A housing on each side of a tracked robot, four a year, holds a reducer on the sprocket's axis and covers its pulley against mud. Distances run outward from the hull's side plate. The pulley, 102 mm across its flanges, turns between 7 and 27 mm. Its belt leads to an equal pulley 235 mm rearward and 10 mm lower. The reducer's body is 115.6 mm across and lies between 29 and 63 mm. Its front face has an 88 mm pilot, 4 mm high, and six M5 threads on a 102 mm circle; an 84 mm flange turns in front of that. The sprocket starts at 72 mm. On a radius of 67 mm the side plate has M6 threads at 70, 140, 220 and 290 degrees from rearward, and 6 mm dowels, 10 mm proud, at 105 and 255. The torque reaches 120 N m. The two sides are mirror images.

The reducer must sit true to the side plate, so bore and faces are turned from 6061 bar. The drum is 152 mm across and 69 mm long, which leaves 3 mm to the sprocket. Its 116 mm bore ends at a 6 mm wall with an 88 mm eye for the pilot, and six countersunk M5 screws hold the reducer there.

The 18 mm thick side has room for four long M6 screws in 11 mm counterbores. The dowels take the torque. They stand 129 mm apart, so each carries 120 / 0.129 = 930 N, or 33 MPa in shear. One sits in a reamed hole and the other in a slot that points at it, so their distance may vary a little.

A milled opening 108 mm wide and 28 mm deep lets the belt out. Because the belt slopes, it reaches about 51 mm below the axis at the drum's edge, less than 3 mm short of the opening's side. The screws, opening and outer rib with its two ears lie evenly about the middle line, so one part serves both sides.

The model, in CadQuery:

```python
"""Drum."""

import math
import cadquery as cq

CLEAR = {3: 3.4, 4: 4.5, 5: 5.5, 6: 6.6, 8: 9, 10: 11, 12: 12.2}
SLIP = 0.03  # added to the width of the dowel's slot, so that it slides on
LEAD_IN = 0.5
DOWEL_TRAVEL = 1  # of two dowels, one stands in a slot that is so much longer than wide


def polar(centre, radius, angle):
    return centre[0] + radius * math.cos(math.radians(angle)), centre[1] + radius * math.sin(math.radians(angle))


FRONT_D = 117
DRUM_DIA = 152
HEAD_BORE = 11
DRUM_DOWEL = (6, 20)
DRUM_FACE_D, DRUM_WALL, DRUM_RIB, DRUM_RIB_D, DRUM_SLOT, DRUM_SLOT_DEPTH, DRUM_EYE = 186, 6, 160, (142, 150), 108, 28, 88
DRUM_EAR, DRUM_EAR_R, DRUM_EAR_ANGLE = 95, 9, 43  # the rib runs out to an ear; a second one below lets the drum serve on both sides
DRUM_SCREW_R, DRUM_SCREW_ANGLES, DRUM_DOWEL_ANGLES, DRUM_DOWEL_DEPTH, DRUM_SINK = 67, (70, 140, 220, 290), (105, 255), 12, 19
REDUCER_DIA = 116
REDUCER_PCD = 102

ORIGIN = (0, 0)
DRUM_SCREWS = [polar(ORIGIN, DRUM_SCREW_R, angle) for angle in DRUM_SCREW_ANGLES]
DRUM_DOWELS = [polar(ORIGIN, DRUM_SCREW_R, angle) for angle in DRUM_DOWEL_ANGLES]


def drum_rib(z0, z1, inner):
    """A ring with two ears, joined to it by tangents."""
    radius, ear = DRUM_RIB / 2, DRUM_EAR_ANGLE
    spread = math.degrees(math.acos((radius - DRUM_EAR_R) / DRUM_EAR))  # from an ear's direction to the normals of its tangents
    lower, upper = polar(ORIGIN, DRUM_EAR, -ear), polar(ORIGIN, DRUM_EAR, ear)
    return (
        cq.Workplane("XY", origin=(0, 0, z0))
        .moveTo(*polar(ORIGIN, radius, -ear - spread))
        .lineTo(*polar(lower, DRUM_EAR_R, -ear - spread))
        .threePointArc(polar(lower, DRUM_EAR_R, -ear), polar(lower, DRUM_EAR_R, -ear + spread))
        .lineTo(*polar(ORIGIN, radius, -ear + spread))
        .threePointArc((radius, 0), polar(ORIGIN, radius, ear - spread))
        .lineTo(*polar(upper, DRUM_EAR_R, ear - spread))
        .threePointArc(polar(upper, DRUM_EAR_R, ear), polar(upper, DRUM_EAR_R, ear + spread))
        .lineTo(*polar(ORIGIN, radius, ear + spread))
        .threePointArc((-radius, 0), polar(ORIGIN, radius, -ear - spread))
        .close()
        .circle(inner)
        .extrude(z1 - z0)
    )


def make_drum():
    """Houses pulley and reducer; z = 0 lies on the side plate."""
    length, (rib0, rib1) = DRUM_FACE_D - FRONT_D, (d - FRONT_D for d in DRUM_RIB_D)
    wall, bore, side = length - DRUM_WALL, REDUCER_DIA / 2, DRUM_DIA / 2
    drum = (
        cq.Workplane("XZ")
        .polyline([
            (bore + LEAD_IN, 0), (side, 0), (side, rib1), (side + 3, rib1), (side, rib1 + 5), (side, length - 2), (side - 2, length),
            (DRUM_EYE / 2, length), (DRUM_EYE / 2, wall + LEAD_IN), (DRUM_EYE / 2 + LEAD_IN, wall), (bore, wall), (bore, LEAD_IN),
        ])
        .close()
        .revolve(360, (0, 0, 0), (0, 1, 0))
        .union(drum_rib(rib0, rib1, (bore + side) / 2))
    )
    # the belt's way
    drum = drum.cut(cq.Workplane("XY").box(DRUM_RIB, DRUM_SLOT, DRUM_SLOT_DEPTH, centered=(False, True, False)))
    drum = (
        drum.faces(">Z").workplane(origin=(0, 0, 0))
        .pushPoints(DRUM_SCREWS)
        .cboreHole(CLEAR[6], HEAD_BORE, DRUM_SINK)
    )
    drum = drum.cut(cq.Workplane("XY").pushPoints(DRUM_DOWELS[:1]).circle(DRUM_DOWEL[0] / 2).extrude(DRUM_DOWEL_DEPTH))
    # The second dowel's seat points at the first: its flanks clock the piece, and its length takes up the scatter of their distance.
    width = DRUM_DOWEL[0] + SLIP
    drum = drum.cut(cq.Workplane("XY").pushPoints(DRUM_DOWELS[1:]).slot2D(width + DOWEL_TRAVEL, width, 90).extrude(DRUM_DOWEL_DEPTH))
    # seats of ISO 10642 screws
    return (
        drum.faces(">Z").workplane(origin=(0, 0, 0))
        .polarArray(REDUCER_PCD / 2, 0, 360, 6)
        .cskHole(CLEAR[5], 2 * 1.12 * 5, 90, depth=DRUM_WALL)
    )


result = make_drum()
```
